The robot's base is a hollow casting, open underneath. Please close that opening, so that dust extraction can draw on the inside and the cables have a floor to lie on.

Datum is the base's centre and the floor. The opening is 500 mm across. Round it runs a machined recess, 600 mm across and 7 mm deep, measured up from the floor. In the recess are six M6 threads on a 560 mm circle, the first at 30°, the others every 60°. Nothing may touch the floor.

About 5 kg of cable rests on the part and shifts a little as the robot turns. The room is a cleanroom, and the part can't be reached once the robot is bolted down. We need 300 a year.

The part carries little and must never rust, since nobody can get at it later. A flat disc of 304 stainless does this, cut complete by laser with no bending and no tool.

It is 596 mm across, so it drops into the 600 mm recess with 2 mm all round for sealant. Six 6.6 mm holes match the threads and lie 18 mm from the edge.

Thickness is limited by the 7 mm recess. A 2 mm sheet and a 3.3 mm button head make 5.3 mm, so the heads stay 1.7 mm off the floor. The sheet weighs 4.4 kg. With the cables on it, it sags less than 1 mm over the 500 mm opening, even if its rim is taken as free to tilt, and 5 mm is free below it.

CAD program (build123d, mm):

```python
"""Base pan. Its origin is on the base's axis, 7 mm above the floor, where the pan's upper face meets the recess; z points down."""

from build123d import *

CLEAR = {3: 3.4, 4: 4.5, 5: 5.5, 6: 6.6, 8: 9, 10: 11, 12: 13.5, 16: 17.5, 24: 25}
SHEET = 2                            # thickness of the pan


def every(count, start=0):
    return tuple(start + 360 * k / count for k in range(count))


PAN_D, PAN_SUNK, PAN_PCD = 596, 7, 560                 # the pan that shuts the sole
HERE = Location()
SUB = Mode.SUBTRACT
ON_FLOOR = (Align.CENTER, Align.CENTER, Align.MIN)


def up(z):
    return Pos(0, 0, z)


def ring(place, pcd, angles):
    return [place * Rot(0, 0, a) * Pos(pcd / 2, 0, 0) for a in angles]


FLIP = Rot(180, 0, 0)


def post(at, d, z0, z1, mode=Mode.ADD):
    """Adds or cuts a cylinder from z0 to z1 at one place or several."""
    with Locations(*[p * up(z0) for p in (at if isinstance(at, list) else [at])]):
        Cylinder(d / 2, z1 - z0, align=ON_FLOOR, mode=mode)


AT_PAN = up(PAN_SUNK) * FLIP
PAN_SCREWS = ring(AT_PAN, PAN_PCD, every(6, 30))


def on(frame, places):
    """The same places, seen from that frame."""
    return [frame.inverse() * p for p in places]


with BuildPart() as part:
    post(HERE, PAN_D, 0, SHEET)
    post(on(AT_PAN, PAN_SCREWS), CLEAR[6], 0, SHEET, SUB)

result = part.part
```
